- Inner half of the hinge housing between a handle tube and a folding bow. It is joined face to face with an outer half that holds the lock. 8,000 a year.
- Datum: hinge axis; the joint face is square to it.
- Tube: 25.4 mm outside, 1.6 mm wall, ending 28 mm below the axis. A 4 mm cross pin passes 38 mm below the axis, parallel to it.
- The bow's eye turns inside: 40.4 mm across, reaching 13.8 mm from the joint face. Its 23.2 mm stem swings 71 degrees to each side of the tube's line.
- A lock pin with a 7 mm tail slides 5.5 mm along the axis through the end wall. Its 11 mm spring pushes on that wall with up to 16 N.
- Lifting the robot by the bow puts 172 N on each hinge, square to the bow's plane and 154 mm from the axis; both halves share it.

Splitting the housing across the hinge axis lets the eye, spring and lock pin be laid in before it closes. Each half then comes out of a simple mould whose parting is the joint face, and the halves are welded. Two flat faces would melt unevenly in the weld, so this half has a rib 0.6 mm high, with a 90-degree point, along the middle of its rim and stem walls; the outer half's face is flat.

The cup is 48 mm across and 17 mm deep, with walls of about 3 mm round the eye. A gap in its rim lets the stem swing. The end wall has a 7.2 mm hole that guides the pin's tail, and the spring seats round it.

Below, the neck is flush with the tube. Then a half-round stem of 10.98 mm radius reaches 32 mm into it. The two stems, hollowed to 8 mm radius, have 747 mm³ together. At the tube's end the lever grows to as much as 182 mm, so 31 N m gives 42 MPa, which glass-filled nylon bears. Hollowing keeps the walls near 3 mm and avoids sink marks; only the zone round the cross pin stays thick. Without draft, the end faces of the hollows would drag on the core over their 8 mm depth, so they lean in by 1 degree, which is 0.14 mm at the bottom.

CAD program (FreeCAD, mm):

```python
"""Knuckle inner. The hinge axis is z, the joint face lies at z = 0, and the tube is toward -y, which the brief calls below."""

import math
import FreeCAD as App
import Part
from FreeCAD import Vector

O = Vector(0, 0, 0)
Y = Vector(0, 1, 0)
Z = Vector(0, 0, 1)
SIDES = (1, -1)


def sin(degrees):
    return math.sin(math.radians(degrees))


def cos(degrees):
    return math.cos(math.radians(degrees))


def tan(degrees):
    return math.tan(math.radians(degrees))


WALL = 3
SHUT_OFF = 3  # the least angle at which the halves of a mould shut on each other
INNER_TUBE = 25.4
TUBE_WALL = 1.6
INNER_ENDS = (18, 352)
HINGE_AT = 380
BOW_FOLD = 71
KNUCKLE_D = 48
KNUCKLE_HALF = 17
KNUCKLE_PIN = 38
WELD_RIB = 0.6  # its height, and half its width


def rect(u0, u1, v0, v1):
    return [(u0, v0), (u1, v0), (u1, v1), (u0, v1)]


def whole(half):
    """An outline from its half at +x."""
    return half + [(-u, v) for u, v in half[::-1]]


def polar(r, angle, about=(0, 0)):
    return about[0] + r * cos(angle), about[1] + r * sin(angle)


def outline(corners, z=0, inset=0):
    """Lines through counterclockwise corners (u, v) at height z, set in by inset."""
    points = [Vector(u, v, z) for u, v in corners]
    moved = []
    for k, p in enumerate(points):
        a = (p - points[k - 1]).normalize()
        b = (points[(k + 1) % len(points)] - p).normalize()
        moved.append(p + Z.cross(a + b) * (inset / (1 + a.dot(b))))
    return Part.makePolygon(moved + moved[:1])


def prism(corners, depth, draft):
    """An outline extruded up from z = 0 by depth. It narrows by draft."""
    return Part.makeLoft([outline(corners), outline(corners, depth, depth * tan(draft))], True, True)


def cone(at, d, length, draft):
    return Part.makeCone(d / 2, d / 2 - length * tan(draft), length, at)


def knuckle_gap():
    """The bow's stem swings in it."""
    heel = polar(11.65, -BOW_FOLD)
    return prism(whole([heel, polar(60, 90 - BOW_FOLD, heel), (60, 60)]), KNUCKLE_HALF - WALL, SHUT_OFF)


def knuckle_half():
    r, stem = KNUCKLE_D / 2, INNER_TUBE / 2 - TUBE_WALL - 0.12
    tube_end = HINGE_AT - INNER_ENDS[1]
    profile = [(0, 20), (12.7, 20), (12.7, tube_end), (stem, tube_end), (stem, 59), (stem - 1, 60), (0, 60), (0, 20)]
    section = Part.Face(Part.makePolygon([Vector(x, -y, 0) for x, y in profile]))
    shape = section.revolve(O, -Y, 180)

    head = Part.makeCone(r, r - 0.5, KNUCKLE_HALF)
    rim = [e for e in head.Edges if e.CenterOfMass.z > KNUCKLE_HALF - 0.1]
    shape = shape.fuse(head.makeFillet(4, rim)).removeSplitter()
    shape = shape.cut(Part.makeCone(r - 3.2, r - 3.6, KNUCKLE_HALF - WALL))
    shape = shape.cut(knuckle_gap())

    for v0, v1 in ((-57, -KNUCKLE_PIN - 4.4), (-KNUCKLE_PIN + 4.4, -25)):
        hollow = Part.makeCylinder(8, 40, Vector(0, -60, 0), Y)
        shape = shape.cut(hollow.common(prism(rect(-9, 9, v0, v1), 9, 1)))  # hollows, whose ends have draft
    for s in SIDES:
        shape = shape.cut(cone(Vector(s * 6, -KNUCKLE_PIN, 0), 4, 5, 1))
    shape = shape.cut(cone(Vector(0, -KNUCKLE_PIN, 0), 4.24, 12, 0.6))

    # draft on the end of the stem
    beyond = Part.makeBox(80, 20, 80, Vector(-40, -80, -40))
    return shape.cut(beyond.rotated(Vector(0, -60, 0), Vector(1, 0, 0), -1))


def weld_rib(middle):
    """Section of the rib that melts against the outer half."""
    points = [(middle - WELD_RIB, 0), (middle, -WELD_RIB), (middle + WELD_RIB, 0), (middle - WELD_RIB, 0)]
    return Part.Face(Part.makePolygon([Vector(x, 0, z) for x, z in points]))


knuckle = knuckle_half()
knuckle = knuckle.cut(Part.makeCylinder(7.2 / 2, 10, Vector(0, 0, 10)))
ribs = [weld_rib(22.4).rotated(O, Z, 195).revolve(O, Z, 150)]  # along the rim, up to the gap
for s in SIDES:  # along the stem's walls
    ribs.append(weld_rib(s * 9.5).translated(Vector(0, -22, 0)).extrude(Vector(0, -36, 0)))

result = knuckle.multiFuse(ribs).removeSplitter()
Part.show(result)
```
